This is the outer shell of a motor's removable power plug, washed down and sealed to IP67; 100,000 a year. Zero is the middle of the contact row on the motor's flat top, y to the rear, z up. M2 threads lie in the top at (±13.5, 1.9) and (±13.5, −7.4), and a rubber gasket seals round a 2 mm high platform.

Inside sits a contact insert with two ears, from z = 9.2 to 10.4, with 1.8 mm holes at (±7.8, −8.9). Its six loose sockets, at x = 7.9, 4.4, 0.9, −3.1, −5.6 and −7.9, end at z = 11.9 and are pushed up when the plug is fitted. A 6 mm cable leaves forward, 25° to the left in plan, through an M10 × 1 nut that squeezes a rubber ring of 8.8 mm. The hood may rise 15 mm above the motor's top.

The shell must seal, hold the insert and grip a cable, and a moulding in PBT-GF30 does all three in one piece. Without its outlet it measures 32.4 × 23.5 mm and is 14 mm high, with 1.4 mm walls and 1° of draft.

Under each screw a 3.8 mm foot stands on the motor through the gasket. The feet are 1.2 mm long and the free gasket is 1.5 mm, so the squeeze is a fifth however hard the screws are driven. The screw heads sit in recesses 2.8 mm deep, open to the sides.

Two posts come down on the insert's ears. Their 1.6 mm pegs pass through and are staked hot into 2.6 mm heads. Six pips under the ceiling end at z = 12.1, so each socket has 0.2 mm of end play and is then stopped.

One slide forms the slanted outlet. The M10 × 1 thread is cut afterwards and ends in an undercut 1.5 mm long. Three shallow flutes on the slanted nose give the fingers a grip.

The part in CadQuery (millimetres):

```python
"""Power hood."""

import math
import cadquery as cq

LEAD_IN = 0.4
HOOD_WALL, HOOD_R, HOOD_EDGE_R, MOULD_DRAFT = 1.4, 2.5, 0.7, 1
RECESS_R, RECESS_WALL, SCREW_COLUMN_R = 2.25, 1.1, 2.8
FLUTES, FLUTE_PITCH, FLUTE_R, FLUTE_DEPTH, FLUTE_FROM = 3, 1.7, 0.6, 0.25, 1  # for grip, on the power hood's nose
GASKET_SET = 1.2
FOOT_D, HOOD_HOLE_D = 3.8, 2.2  # the gasket is a snug fit on the feet
COLLAR_OD, COLLAR_L = 11.6, 3
GLAND_THREAD, GLAND_L, GLAND_BORE = 10, 6, 6.6
UNDERCUT_D, UNDERCUT_L = 8.7, 1.5  # the thread is cut instead of moulded
INSERT_GAP = 0.2
EAR_T = 1.2
HOOD_POST_D, HOOD_PEG_D, STAKE_D, STAKE_H = 2.6, 1.6, 2.6, 0.5
SLEEVE_D = 1.5
POWER_WAYS = {"U": 7.9, "V": 4.4, "W": 0.9, "earth": -3.1, "brake +": -5.6, "brake -": -7.9}
SOCKET_END_PLAY = 0.2
PIP_D = 1
LEFT, RIGHT, FRONT, BACK, TOP = -16.2, 16.2, -18.9, 4.6, 14
NOSE, SLANT_FROM, SLANT, OUTLET = (4.5, 5), 4, 25, (7.8, 7.6)
SCREWS = [(13.5, 1.9, 1, 1), (-13.5, 1.9, -1, 1), (13.5, -7.4, 1, 0), (-13.5, -7.4, -1, -1)]
RECESS = 2.8
PLATFORM, FLOOR, NECK = 2, 2.7, 4.3
POSTS = [(-7.8, -8.9), (7.8, -8.9)]


def slope(angle):
    return math.tan(math.radians(angle))


def polar(r, angle):
    return (r * math.cos(math.radians(angle)), r * math.sin(math.radians(angle)))


def turned(*points):
    """A solid revolved about z, from the corners of its half section as (radius, z)."""
    return cq.Workplane("XZ").polyline(points).close().revolve(360, (0, 0), (0, 1))


def hood_outline():
    left_end = FRONT + (SLANT_FROM - LEFT) * slope(SLANT)
    corners = [(SLANT_FROM, FRONT), (RIGHT - NOSE[0], FRONT), (RIGHT, FRONT + NOSE[1]), (RIGHT, BACK), (LEFT, BACK), (LEFT, left_end)]
    outline = cq.Wire.makePolygon([cq.Vector(x, y, 0) for x, y in corners], close=True)
    return outline.fillet2D(HOOD_R, outline.Vertices())


def hood_room(play=0):
    """What the hood's wall and screw columns leave free."""
    wall = hood_outline().offset2D(-HOOD_WALL - play)[0]
    column_r = SCREW_COLUMN_R + play

    def sharp(v):
        on_column = any(abs(math.hypot(v.X - s[0], v.Y - s[1]) - column_r) < 1e-4 for s in SCREWS)
        return on_column and v.distance(wall) < 1e-4

    return (
        cq.Sketch()
        .face(wall)
        .push([s[:2] for s in SCREWS])
        .circle(column_r, mode="s")
        .reset()
        .clean()
        .vertices()
        .filter(sharp)
        .fillet(0.6 - play)
        .reset()
    )


def recesses(r, z, height):
    """Room for the screw heads, open to the sides."""
    pockets = cq.Sketch()
    for x, y, to_x, to_y in SCREWS:
        pockets = pockets.push([(x + 3 * to_x, y + 3 * to_y)]).rect(2 * r + 6 * abs(to_x), 2 * r + 6 * abs(to_y)).reset()
    pockets = pockets.vertices().fillet(r - 0.15).reset()
    return cq.Workplane(origin=(0, 0, z)).placeSketch(pockets).extrude(height, taper=-MOULD_DRAFT)


def outlet():
    """The gland's plane on the slanted wall; z points out along the cable."""
    along, height = OUTLET
    x, y = polar(along, 180 - SLANT)
    return cq.Plane(
        origin=(SLANT_FROM + x, FRONT + y, height),
        xDir=(*polar(1, -SLANT), 0),
        normal=(*polar(1, 270 - SLANT), 0),
    )


def hood_cavity():
    """The inside of a hood, up from its rim, which has a lead-in."""
    ceiling, step = TOP - HOOD_WALL, TOP - RECESS - RECESS_WALL
    depth = ceiling - GASKET_SET
    lead_in_h = LEAD_IN / (1 - slope(MOULD_DRAFT))  # at 45 degrees, up to the drafted wall
    return (
        cq.Workplane(origin=(0, 0, GASKET_SET))
        .placeSketch(
            hood_room(-LEAD_IN),
            hood_room(lead_in_h * slope(MOULD_DRAFT)).moved(cq.Location(cq.Vector(0, 0, lead_in_h))),
            hood_room(depth * slope(MOULD_DRAFT)).moved(cq.Location(cq.Vector(0, 0, depth))),
        )
        .loft(ruled=True)
        .cut(recesses(RECESS_R + RECESS_WALL, step, ceiling - step))
    )


insert_z = PLATFORM + FLOOR + INSERT_GAP  # height of the insert's lower end above the motor's top
shoulder, gland_end = insert_z + NECK + EAR_T, COLLAR_L + GLAND_L

shell = (
    cq.Workplane(origin=(0, 0, GASKET_SET))
    .placeSketch(cq.Sketch().face(hood_outline()))
    .extrude(TOP - GASKET_SET, taper=MOULD_DRAFT)
    .faces(">Z")
    .edges()
    .fillet(HOOD_EDGE_R)
)

middle, along = (RIGHT - NOSE[0] / 2, FRONT + NOSE[1] / 2, GASKET_SET), math.degrees(math.atan2(NOSE[1], NOSE[0]))
flutes = (
    cq.Workplane(origin=middle)
    .transformed(rotate=(0, 0, along))
    .transformed(rotate=(-MOULD_DRAFT, 0, 0))
    .transformed(offset=(0, FLUTE_DEPTH - FLUTE_R, FLUTE_FROM))
    .rarray(FLUTE_PITCH, 1, FLUTES, 1)
    .circle(FLUTE_R)
    .extrude(TOP)
)
shell = shell.cut(flutes)

# collar and M10 x 1 gland thread
gland = turned(
    (0, -1.2),
    (COLLAR_OD / 2, -1.2),
    (COLLAR_OD / 2 - 0.1, COLLAR_L),
    (UNDERCUT_D / 2, COLLAR_L),
    (UNDERCUT_D / 2, COLLAR_L + UNDERCUT_L),
    (GLAND_THREAD / 2, COLLAR_L + UNDERCUT_L),
    (GLAND_THREAD / 2, gland_end - 0.6),
    (GLAND_THREAD / 2 - 0.6, gland_end),
    (0, gland_end),
)
bore = cq.Solid.makeCone(GLAND_BORE / 2 - 0.2, GLAND_BORE / 2, gland_end + 2, cq.Vector(0, 0, -2))
shell = (
    shell.union(gland.val().moved(outlet().location))
    .cut(hood_cavity())
    .cut(bore.moved(outlet().location))
)

# the posts whose pegs are staked hot over the insert's ears
post_h = TOP - shoulder - 0.5
post = turned(
    (0, -EAR_T - STAKE_H),
    (STAKE_D / 2, -EAR_T - STAKE_H),
    (STAKE_D / 2, -EAR_T),
    (HOOD_PEG_D / 2, -EAR_T),
    (HOOD_PEG_D / 2, 0),
    (HOOD_POST_D / 2 - 0.1, 0),
    (HOOD_POST_D / 2, post_h),
    (0, post_h),
)
for x, y in POSTS:
    shell = shell.union(post.translate((x, y, shoulder)))

# the pips take the push of the pins on the sockets
pip_z = shoulder + SLEEVE_D + SOCKET_END_PLAY
for x in POWER_WAYS.values():
    shell = shell.union(cq.Solid.makeCone(PIP_D / 2 - 0.05, PIP_D / 2, TOP - HOOD_WALL - pip_z, cq.Vector(x, 0, pip_z)))

# screws; under each a foot stands on the body through the gasket
shell = shell.cut(recesses(RECESS_R, TOP - RECESS, RECESS))
feet = cq.Workplane("XY").pushPoints([s[:2] for s in SCREWS]).circle(FOOT_D / 2).extrude(GASKET_SET)
shell = shell.union(feet)
for x, y, _, _ in SCREWS:
    shell = shell.cut(cq.Solid.makeCone(HOOD_HOLE_D / 2, HOOD_HOLE_D / 2 + 0.13, TOP, cq.Vector(x, y, 0)))

result = shell
```
